The left one of two legs that carry a golf trolley's handle and upper bag support, from a pivot at the rear up to a narrower hinge.

Sizes are from the centre of its lower end, along the leg.

- The upper end's centre lies 252.6 mm along, 23 mm inward and 5.9 mm up. There the leg points 11° inward and 5° upward.
- At both ends a moulded piece plugs in, up to 44 mm deep, shaped to suit the inside. Two 4 mm blind rivets hold each, 14 and 34 mm in, through the inward flat side: 6.5 mm below its middle at the lower end, 6.5 mm above it at the upper.
- At the lower end the leg turns in a gap 28 mm wide.
- A cable with a 7 mm plug is drawn through.
- Half of the mast's 150 N m, so 75 N m, bends it in the upright plane.
- Light, weatherproof and in view. 20,000 a year.

The load bends the leg in one plane and the gap limits it in the other, so the section is a flat oval: 36 mm deep, 20 wide, with a 2 mm wall. Its section modulus is about 1,385 mm³, and 75 N m give 54 MPa, far below what 6063-T6 bears. The 16 mm inside passes the plug.

The profile is extruded, sawn, bent and painted. Two bends bring the ends into place: 11° inward at 250 mm radius, then 5° upward at 400 mm. At those radii the outer skin stretches by 10 / 250 = 4 % and 18 / 400 = 4.5 %, which the hard temper stands. Straights of 110, 12 and 50 mm lie before, between and after them.

Each end has two 4.1 mm rivet holes, 14 and 34 mm in, on one flat side.

The part in CadQuery (millimetres):

```python
"""Mast tube. The origin lies on the pivot's axis, midway between the two legs; the lower end's centre is at (87.5, -88, -10).
The leg runs toward -y; inward is -x, and up is +z."""

import cadquery as cq

RIVET_HOLE = 4.1
TUBE_W, TUBE_H, TUBE_WALL, TUBE_R, TUBE_X, TUBE_Z = 20, 36, 2, 9, 87.5, -10
TUBE_FOOT, TUBE_STRAIGHTS, TUBE_BENDS = -88, (110, 12, 50), ((11, 250), (5, 400))  # bends: inward, then upward
SPIGOT_RIVETS = [(14, 6.5), (34, 6.5)]

(SPLAY, SPLAY_R), (SAG, SAG_R) = TUBE_BENDS


def turn(axis, angle):
    return cq.Location((0, 0, 0), axis, angle)


# Each straight starts on its own plane: x across the tube, y up, and the normal along the run
TUBE_RUNS = [cq.Location(cq.Plane.named("XZ", (TUBE_X, TUBE_FOOT, TUBE_Z)))]
TUBE_RUNS.append(
    TUBE_RUNS[0] * cq.Location((-SPLAY_R, 0, TUBE_STRAIGHTS[0])) * turn((0, 1, 0), -SPLAY) * cq.Location((SPLAY_R, 0, 0))
)
TUBE_RUNS.append(
    TUBE_RUNS[1] * cq.Location((0, SAG_R, TUBE_STRAIGHTS[1])) * turn((1, 0, 0), -SAG) * cq.Location((0, -SAG_R, 0))
)
# At each end, y points into the tube
TUBE_ENDS = [
    TUBE_RUNS[0] * turn((1, 0, 0), 90),
    TUBE_RUNS[2] * cq.Location((0, 0, TUBE_STRAIGHTS[2])) * turn((1, 0, 0), -90),
]


def tube_section(inset=0):
    return cq.Sketch().rect(TUBE_W - 2 * inset, TUBE_H - 2 * inset).vertices().fillet(TUBE_R - inset).reset()


def rivet_holes(end):
    holes = (
        cq.Workplane("YZ", origin=(-TUBE_W, 0, 0))
        .pushPoints(SPIGOT_RIVETS)
        .circle(RIVET_HOLE / 2)
        .extrude(TUBE_W)
    )
    return cq.Workplane(obj=holes.val().moved(end))


def run(inset):
    section = tube_section(inset)
    lower, middle, upper = (
        cq.Workplane(cq.Plane(frame)).placeSketch(section).extrude(length)
        for frame, length in zip(TUBE_RUNS, TUBE_STRAIGHTS)
    )
    splay = (
        cq.Workplane(cq.Plane(TUBE_RUNS[0] * cq.Location((0, 0, TUBE_STRAIGHTS[0]))))
        .placeSketch(section)
        .revolve(SPLAY, (-SPLAY_R, 0, 0), (-SPLAY_R, -1, 0))
    )
    sag = (
        cq.Workplane(cq.Plane(TUBE_RUNS[1] * cq.Location((0, 0, TUBE_STRAIGHTS[1]))))
        .placeSketch(section)
        .revolve(SAG, (0, SAG_R, 0), (-1, SAG_R, 0))
    )
    return lower.union(splay).union(middle).union(sag).union(upper)


tube = run(0).cut(run(TUBE_WALL))
for end in TUBE_ENDS:
    tube = tube.cut(rivet_holes(end))

result = tube
```
